The robot's arm bolts to this cover, which also closes the greased end of a strain wave reducer. Measure heights in mm from its seat on the gear ring.
- Gear ring: 60 outside, 6.5 high, toothed bore with roots at 44.65, twenty 3.4 holes on a 54 circle from 0°. A 2.6 hole at 225° on the same circle sets the angle.
- Under the gear ring is a bearing ring with M3 threads, 6 deep.
- Four M3x14 screws, at 0° and each 90°, hold the stack together and must not stand proud. Their heads are 5.5 x 3.
- Arm: a 64 recess and M3 screws in the other sixteen places.
- A turning shaft end and its retaining ring stand up to 2.1 above the seat, inside a 37 circle.
- Loads: 33 N m of torque, 16 N m of tilt.
- Nothing passes through the axis, and no grease may escape. 1,500 a year.

Arm and gear must share an axis, so the disc has two round fits: a 60 H7 recess, 2 deep, over the gear ring, and a 64 h7 outside for the arm. It is turned from 6061-T6 bar from both sides, with the recess and its seat cut in one chucking, then drilled and anodised.

The plate is 5.5 thick over the seat. Counterbores 3.2 deep sink the four screw heads by 0.2 and leave 2.3 of metal under them. The M3x14 screws then reach 14 - 2.3 - 6.5 = 5.2 into the threads.

A pocket 43 across and 3 deep clears the shaft end by 0.9 and holds grease; 2.5 of solid plate closes it, with no centre hole. An O-ring groove, 45 to 47 across, lies between the ring's tooth roots and the screw holes. The dowel is pressed into a blind hole, so it opens no leak path.

The model, in FreeCAD:

```python
"""Output disc. z = 0 is the face that seats on the gear ring. The arm's pilot is the 64 h7 outside."""

import math
import FreeCAD as App
import Part
from FreeCAD import Vector

EDGE, LEAD, HOLE_BREAK = 0.5, 0.3, 0.2  # chamfers on outer edges, on seats and spigots, and on holes
PRESS_BORE = 0.02
LOAD_PCD, LOAD_PLACES, LOAD_HOLE = 54, 20, 3.4  # through disc and gear ring, to M3 threads in the bearing ring
HOLD_SCREWS = 4
SCREW_HOLE, SINK_D, SINK_DEPTH = 3.4, 6, 3.2
DOWEL_D = 2.5
DOWEL_ANGLE = 225
DOWEL_SEAT = DOWEL_D - PRESS_BORE
LOAD_DOWEL_IN = 3.2
DOWEL_SPARE = 0.5
SPLINE_D = 60
DISC_D, DISC_H = 64, 7.5
DISC_RECESS = 2  # centres the disc on the gear ring
POCKET_D, POCKET_DEPTH = 43, 3  # room for grease, and for the shaft end and its retaining ring
DISC_GROOVE = (45, 47, 0.5)
DISC_WEB = DISC_H - DISC_RECESS


def polar(radius, angle):
    return Vector(radius * math.cos(math.radians(angle)), radius * math.sin(math.radians(angle)), 0)


def circle_of(pcd, count, start=0):
    return [polar(pcd / 2, start + k * 360 / count) for k in range(count)]


SPLINE_POINTS = circle_of(LOAD_PCD, LOAD_PLACES)
DISC_SCREW_POINTS = SPLINE_POINTS[:: LOAD_PLACES // HOLD_SCREWS]
LOAD_POINTS = [p for p in SPLINE_POINTS if p not in DISC_SCREW_POINTS]
LOAD_DOWEL = polar(LOAD_PCD / 2, DOWEL_ANGLE)


def half_section(*corners):
    """The half section of a round piece from (diameter, z) corners; a third number chamfers that corner."""
    places = [Vector(c[0] / 2, 0, c[1]) for c in corners]
    points = []
    for i, corner in enumerate(corners):
        if len(corner) > 2:
            for neighbour in (places[i - 1], places[(i + 1) % len(places)]):
                points.append(places[i] + (neighbour - places[i]).normalize() * corner[2])
        else:
            points.append(places[i])
    return Part.Face(Part.makePolygon(points + points[:1]))


def revolve(section):
    return section.revolve(Vector(0, 0, 0), Vector(0, 0, 1), 360)


def face_groove(groove, z, way):
    inner, outer, depth = groove
    return half_section((inner, z), (outer, z), (outer, z + way * depth), (inner, z + way * depth))


disc = revolve(half_section(
    (0, POCKET_DEPTH), (POCKET_D, POCKET_DEPTH), (POCKET_D, 0), (SPLINE_D, 0), (SPLINE_D, -DISC_RECESS, LEAD), (DISC_D, -DISC_RECESS, LEAD),
    (DISC_D, DISC_WEB, EDGE), (0, DISC_WEB)))
disc = disc.cut(revolve(face_groove(DISC_GROOVE, 0, 1)))

load_hole = revolve(half_section(
    (0, 0), (LOAD_HOLE, 0), (LOAD_HOLE, DISC_WEB - HOLE_BREAK), (LOAD_HOLE + 2 * HOLE_BREAK, DISC_WEB), (0, DISC_WEB)))
screw_hole = revolve(half_section(
    (0, 0), (SCREW_HOLE, 0), (SCREW_HOLE, DISC_WEB - SINK_DEPTH), (SINK_D, DISC_WEB - SINK_DEPTH),
    (SINK_D, DISC_WEB - HOLE_BREAK), (SINK_D + 2 * HOLE_BREAK, DISC_WEB), (0, DISC_WEB)))
dowel_hole = Part.makeCylinder(DOWEL_SEAT / 2, LOAD_DOWEL_IN + DOWEL_SPARE, LOAD_DOWEL)

holes = [load_hole.translated(p) for p in LOAD_POINTS]
holes += [screw_hole.translated(p) for p in DISC_SCREW_POINTS]
holes.append(dowel_hole)
disc = disc.cut(holes)

result = disc
Part.show(result)
```
